Cast into each epoxy pole of a 12 kV indoor vacuum circuit breaker, this conductor takes 1,250 A, or 31.5 kA for 4 s, from a flexible copper link to the lower contact arm; 4,500 are needed a year, for a truck of limited weight. From the point where the arm's level axis meets the pole's upright axis, the arm's 49 mm round end bears 90 mm to the rear, on an M16 screw reaching in 30.5 mm; the link's 46 mm wide end bears from below, 9 mm down and up to 47 mm to the rear, on two M8 screws reaching in 13 mm, 36 mm to the rear and 12 mm either side. Moving parts reach 21 mm to the rear of the upright axis, the resin under the seat starts 51 mm to the rear, and a short circuit pulls the arm sideways with 1.1 kN, 88 mm beyond the joint.

The terminal joins a flat link to a round arm, so I turn it from 56 mm conductor bar and mill one flat for the link. Where the flat and the M16 hole overlap, about 1,520 mm² remain, and 1,250 A makes 0.8 A/mm². That is low enough for aluminium, which weighs about 0.33 kg here against 1.1 kg in copper. Silver plating keeps the resistance of both bolted joints low.

The nose stops 27 mm from the pole's axis, 6 mm clear of the moving parts. The flat runs on to 58 mm, so resin lies under its last 7 mm and keeps the terminal from turning when the arm's screw is tightened.

In a short circuit the arm tips on its edge and adds about 1,100 x 88 / 24.5 = 4 kN to that screw. Its thread is 34 mm deep, about two diameters, because aluminium is soft. The M8 threads are 15 mm deep.

The part in OpenSCAD (millimetres):

```openscad
// Lower terminal. The pole's axis is z, and y runs to the rear; the arm's axis meets the pole's at z = 283 (ARM_Z), not at the origin.

$fn = 96;

eps = 0.01;

TAP_RUN_OUT = 2;  // the core hole runs so many pitches past a blind thread
ARM_Z = 283;
CAVITY_R = 50;
TERMINAL_D = 56;
TERMINAL_FACE = 90;
LOWER_SEAT = 274;
LOWER_NOSE = 27;
LOWER_SEAT_END = CAVITY_R + 8;
LINK_SCREWS = [[-12, 36], [12, 36]];

// A blind thread's room along z from the origin, with the drill's point.
module tap(d, pitch, depth) {
    core = d - pitch;
    core_depth = depth + TAP_RUN_OUT * pitch;
    rotate_extrude()
        polygon([
            [0, -eps],
            [d / 2, -eps],
            [d / 2, depth],
            [core / 2, depth],
            [core / 2, core_depth],
            [0, core_depth + 0.3 * core]
        ]);
}

// A round bar along y, cut away below the seat from its nose to seat_end.
module terminal_blank(z, nose, seat, seat_end) {
    difference() {
        translate([0, TERMINAL_FACE, z])
            rotate([90, 0, 0])
                cylinder(d = TERMINAL_D, h = TERMINAL_FACE - nose);
        translate([-TERMINAL_D, nose - eps, z - TERMINAL_D])
            cube([2 * TERMINAL_D, seat_end - nose + eps, seat - z + TERMINAL_D]);
    }
}

module terminal() {
    difference() {
        terminal_blank(ARM_Z, LOWER_NOSE, LOWER_SEAT, LOWER_SEAT_END);

        // M8 for the link screws
        for (p = LINK_SCREWS)
            translate([p[0], p[1], LOWER_SEAT])
                tap(8, 1.25, 15);

        // M16 in the terminal's face
        translate([0, TERMINAL_FACE, ARM_Z])
            rotate([90, 0, 0])
                tap(16, 2, 34);
    }
}

terminal();
```
